This wall parts the exhaust space under an acid bath from the chemical bay behind, and the bath's lines pass through it. In mm sideways from the bath's middle and up from the floor, it must close −405 to 405 and 160 to 870, against steel posts 60 wide centred on both side edges. It passes a 200 duct at (0, 740); 19 hoses at (±190, 470), (−105, 420) and (0, 420); 12.7 tubes at (±260, 420); a 6.35 tube at (345, 600); a 40 cylinder housing at (111.5, 634.6); M25 glands at (250, 560) and (300, 560); M12 glands at (270, 790) and (300, 790); a G1/4 switch at (−310, 780); and an M30 detector at (−170, 820). PVC deck ribs at ±247.5 bring 200 N each, the draught is 100 Pa, hydrofluoric fumes are present, and 12 are needed a year.

The wall has to stand acid fumes, weld tight to its plastic neighbours and hold threads. PVC sheet does all three, and a router cuts the outline and every hole in one set-up. The edges stay square for the welds.

Thickness is 8 mm. Over the 750 mm between the posts, a draught of 100 Pa bows it by about 1 mm, and an M25 x 1.5 gland finds five turns of thread. The glands, switch and detector therefore screw into the sheet itself.

Hoses and tubes get close holes, 20 for 19 and 13 for 12.7, since the draught draws air through any gap. The cylinder housing has 42, as it is pushed through from behind and must find its mate on the tank. The duct's hole is 201, as PVC pipe of 200 may measure up to 200.6, and a hole of 200 would then be 0.6 too small; the weld round the duct closes the gap. The tightest web, between the two M12 glands, is still 18 mm wide.

The part in FreeCAD (millimetres):

```python
"""Bath plenum wall."""

import math

import FreeCAD as App
import Part
from FreeCAD import Vector

PX = Vector(1, 0, 0)
SIDES = (1, -1)
FLAME_THREAD = (30, 1.5)
G_QUARTER = (13.16, 1.337)

LENGTH = 5000
SKIRT = 60
WALL = 8
JOINTS = (735, 1545, 2355, 3530, 4265)  # where the six modules meet
MODULES = list(zip((0, *JOINTS), (*JOINTS, LENGTH)))
BATH = 1950
BEAM = 100
BASE_Z = (SKIRT, SKIRT + BEAM)
DECK_Z = (870, 880)
DUCT_D = 200
DUCT_Z = 740
DIP_Z = 735
CHANNEL_Y = 190
BATH_DRAIN_Y = 105
DRAIN_STUB = (0, -BATH_DRAIN_Y)
GLAND_THREAD = (12, 1.5)
BATH_SHIFT = 91
FEED_STUB = (-BATH_SHIFT, 0)
ROD_REACH = 150
ROD_ANGLE = math.radians(-42)
ROD_AT = (ROD_REACH * math.cos(ROD_ANGLE), ROD_REACH * math.sin(ROD_ANGLE))
LANTERN_D = 40
UPPER_LINES = (CHANNEL_Y, 470)
LOWER_LINES = (260, 420)
HYDROGEN_SENSOR_AT = (-170, 820)
EXHAUST_SWITCH_AT = (-310, 780)
CABLE_GLAND_THREAD = (25, 1.5)
LARGE, SMALL = "Cable gland", "Electrode gland"  # for a bundle of 9 to 12, and for one cable or tube of 4.5 to 6
GLAND_THREADS = {LARGE: CABLE_GLAND_THREAD, SMALL: GLAND_THREAD}
PLENUM_GLANDS = ((LARGE, 250, 560), (LARGE, 300, 560), (SMALL, 270, 790), (SMALL, 300, 790))
SEAL_TUBE_AT = (345, 600)


def bore(d, y, z):
    return Part.makeCylinder(d / 2, WALL + 2, Vector(-1, y, z), PX)


def about(station, module):
    return MODULES[module][0] - station, MODULES[module][1] - station


y = about(BATH, 2)
wall = Part.makeBox(WALL, y[1] - y[0], DECK_Z[0] - BASE_Z[1], Vector(0, y[0], BASE_Z[1]))

holes = [bore(DUCT_D + 1, 0, DUCT_Z)]  # pipe of 200 may measure up to 200.6
holes += [bore(20, s * UPPER_LINES[0], UPPER_LINES[1]) for s in SIDES]
holes += [bore(13, s * LOWER_LINES[0], LOWER_LINES[1]) for s in SIDES]
holes += [bore(GLAND_THREADS[kind][0], y, z) for kind, y, z in PLENUM_GLANDS]
holes.append(bore(6.5, *SEAL_TUBE_AT))
holes.append(bore(G_QUARTER[0], *EXHAUST_SWITCH_AT))
holes.append(bore(FLAME_THREAD[0], *HYDROGEN_SENSOR_AT))
holes += [bore(20, y, LOWER_LINES[1]) for x, y in (DRAIN_STUB, FEED_STUB)]
holes.append(bore(LANTERN_D + 2, ROD_AT[0], DIP_Z + ROD_AT[1]))

result = wall.cut(holes)
Part.show(result)
```
